- Foot of a levelling mount under a free-standing machine; 240 a year.
- Datum: the foot's underside, on the mount's axis.
- An M12 levelling screw stands on the foot. Its flat tip, about Ø10.8, bears 16 mm above the datum with up to 20 kN.
- A cup covers the foot. Its skirt, bore Ø100.2, must guide the foot; its roof moves between 22 and 28 mm above the datum.
- Two shoulder screws hang from that roof, 30 mm either side of the axis: shoulder Ø6 x 12 long, head Ø10 x 4.5. They must catch the foot at the top of the travel, so that it comes along when the machine is lifted.
- A rubber pad, Ø92 x 4, is glued underneath and stands out by 2 mm.
- Floors may be wet or oily.

The foot spreads 20 kN from a small screw tip over a wide rubber pad, so I make it a solid disc of C45, turned in two chuckings and zinc plated. Its Ø100 rim has 0.2 mm of play in the skirt. At 22 mm high it just meets the roof at the lowest setting.

The screw's tip sits in a flat-bottomed Ø12.2 hole, 6 mm deep, which keeps it central. The pressure there is 20,000 N / 92 mm² = 217 N/mm², and 14 mm of steel remains between seat and pad.

A Ø93 x 2 recess holds the pad against sliding off sideways. The two Ø6.6 holes are counterbored Ø11 from below to a depth of 16 mm. That depth is the 28 mm of the highest roof position less the 12 mm shoulder, so the screw heads end the travel exactly there. Edges are chamfered 1.5 mm.

The model, in build123d:

```python
"""Mount base."""

import math
from build123d import *

FOOT_H = 39
MOUNT_BASE_D = 100
MOUNT_WALL, MOUNT_LIFT = 12, 3  # the cup's tapped roof, and how far the stud has raised it
MOUNT_PLAY, MOUNT_EDGE = 0.2, 1.5  # of the base in the cup and of the stud in its seat; chamfers
STUD_D = 12
STUD_L = 130
STUD_TOP = 148
SOLE_T = 4
SOLE_ROOM, SOLE_SUNK = 93, 2  # its recess
KEEPER_R, KEEPER_ANGLES = 30, (0, 180)  # two shoulder screws hang the base in the cup
KEEPER_D = 6
KEEPER_L = 12
THREADS = {  # pitch, tapping drill, clearance hole, counterbore
    4: (0.7, 3.3, 4.5, 8),
    5: (0.8, 4.2, 5.5, 10),
    6: (1, 5, 6.6, 11),
    8: (1.25, 6.8, 9, 14),
    10: (1.5, 8.5, 11, 17.5),
    12: (1.75, 10.2, 13.5, 20),
}
Z_MOUNT = SOLE_T - SOLE_SUNK
MOUNT_BASE_H = FOOT_H - MOUNT_WALL - MOUNT_LIFT - Z_MOUNT
MOUNT_SEAT = Z_MOUNT + MOUNT_BASE_H - (STUD_TOP - STUD_L)  # its depth, for the stud's tip
KEEPER_SINK = MOUNT_BASE_H + 2 * MOUNT_LIFT - KEEPER_L  # from the sole; the heads end the levelling travel while the skirt still guides
UP, DOWN = (Align.CENTER, Align.CENTER, Align.MIN), (Align.CENTER, Align.CENTER, Align.MAX)


def polar(radius, angle):
    return radius * math.cos(math.radians(angle)), radius * math.sin(math.radians(angle))


def circle_of(radius, angles, z=0):
    return [Pos(*polar(radius, a), z) for a in angles]


def facing(origin, way, across=(1, 0, 0)):
    """A place whose z points along way."""
    return Location(Plane(origin, x_dir=across, z_dir=way))


def drilled(d, depth):
    Cylinder(d / 2, depth, align=DOWN, mode=Mode.SUBTRACT)


def counterbored(d, sink, depth):
    drilled(THREADS[d][2], depth)
    drilled(THREADS[d][3], sink)


with BuildPart() as base:
    Cylinder(MOUNT_BASE_D / 2, MOUNT_BASE_H, align=UP)
    chamfer(base.edges().filter_by(GeomType.CIRCLE), MOUNT_EDGE)
    with Locations((0, 0, MOUNT_BASE_H)):
        drilled(STUD_D + MOUNT_PLAY, MOUNT_SEAT)
    with Locations(facing((0, 0, 0), (0, 0, -1))):
        drilled(SOLE_ROOM, SOLE_SUNK)
        with Locations(*circle_of(KEEPER_R, KEEPER_ANGLES)):
            counterbored(KEEPER_D, KEEPER_SINK, MOUNT_BASE_H)

result = base.part
```
